300 a year of a small holder that keeps two lines away from a screwdriver which floats up and down beside them.
- It sits on a flat carrier plate. x is measured from the driver's axis, y up from 1 mm below the driver's underside at rest, heights from the plate's face.
- Threads in the plate: M3 at x −22, y 40 and 90.
- A spring block stands on the plate at x −10 to 42, y 102 to 114, 22 high.
- Lines: a 4 mm vacuum tube and a 3 mm sensor lead. They come from above y 140 and run down at x −22 and −17, about 6 to 8 off the plate. At y 95 the lead turns off toward +x, behind the driver.
- Driver: its side is at x −30.5, from height 23 outward, y 0 to 125 with its float. Its mounting plate's edge is at x −26, height 13 to 21. Neither may be touched.
- The carrier moves 100 mm up and down all day, so the lines must be tied.

The lines need a wall to be tied to, and the only free place is just outside the driver's side. An angle does it: laser cut from 1.9 mm steel, one bend, tumbled so that no edge cuts the tube, and zinc plated.

The foot is 20 mm wide and takes two M3 screws. The wall's inner face is at x −35.1, which leaves 4.6 mm to the floating driver. It stands 28 mm high and runs from y 24 to 143, so it meets the lines where they come in from above.

Three slots of 5 × 8 mm, at y 82, 120 and 134 and 19 mm off the plate, take cable ties. Two of them are near the top, where the lines arrive and are pulled most. The foot ends at y 102; above that only the wall continues. There a tie goes through the slot and back under the wall, whose lower edge is 4.8 mm off the plate.

At y 82 the foot shuts that way. With one slot there, a tie could only go back over the wall's free edge, and tube and strap, about 5 mm together, would rub on the driver in the 4.6 mm gap. So the wall has a second slot at y 82, 5 × 3 mm and 9.5 mm off the plate: the tie goes round the 4 mm of steel between the two slots, and the tube stays below the driver.

The part in CadQuery (millimetres):

```python
"""Hose guide. x and y are the brief's; the plate's face lies at z = 76."""

import cadquery as cq

SKIN = 1.9
CLEAR = {3: 3.4, 4: 4.5, 5: 5.5, 6: 6.6, 8: 9}
SLIDE_Z, SLIDE_T = 68, 8
SPRING_BLOCK_Y = (102, 114)
GUIDE_X, GUIDE_Y, GUIDE_SCREWS = -37, (24, 143), [(-22, 40), (-22, 90)]


def windows(middles, size, radius):
    """Rounded rectangles through the wall, as a tool to cut with."""
    return (
        cq.Workplane("YZ", origin=(GUIDE_X, 0, 0))
        .pushPoints(middles)
        .rect(*size)
        .extrude(SKIN)
        .edges("|X")
        .fillet(radius)
    )


def make_hose_guide():
    low = SLIDE_Z + SLIDE_T

    # sheet bent to an inside radius of its own thickness
    guide = (
        cq.Workplane("XZ", origin=(0, GUIDE_Y[0], 0))
        .moveTo(GUIDE_X, low + 28)
        .lineTo(GUIDE_X, low + 2 * SKIN)
        .tangentArcPoint((2 * SKIN, -2 * SKIN))
        .lineTo(-17, low)
        .lineTo(-17, low + SKIN)
        .lineTo(GUIDE_X + 2 * SKIN, low + SKIN)
        .tangentArcPoint((-SKIN, SKIN))
        .lineTo(GUIDE_X + SKIN, low + 28)
        .close()
        .extrude(-(GUIDE_Y[1] - GUIDE_Y[0]))
    )

    # the foot stops at the spring block
    guide = guide.cut(
        cq.Workplane("XY")
        .box(-GUIDE_X, GUIDE_Y[1] - SPRING_BLOCK_Y[0], 2 * SKIN + 1, centered=False)
        .translate((GUIDE_X, SPRING_BLOCK_Y[0], low))
    )

    guide = guide.cut(
        cq.Workplane("XY", origin=(0, 0, low))
        .pushPoints(GUIDE_SCREWS)
        .circle(CLEAR[3] / 2)
        .extrude(SKIN)
    )

    guide = guide.cut(windows([(y, low + 19) for y in (82, 120, 134)], (5, 8), 1))  # for cable ties
    guide = guide.cut(windows([(82, low + 9.5)], (5, 3), 1))  # the tie's way back, where the foot shuts the one under the wall
    return guide


result = make_hose_guide()
```
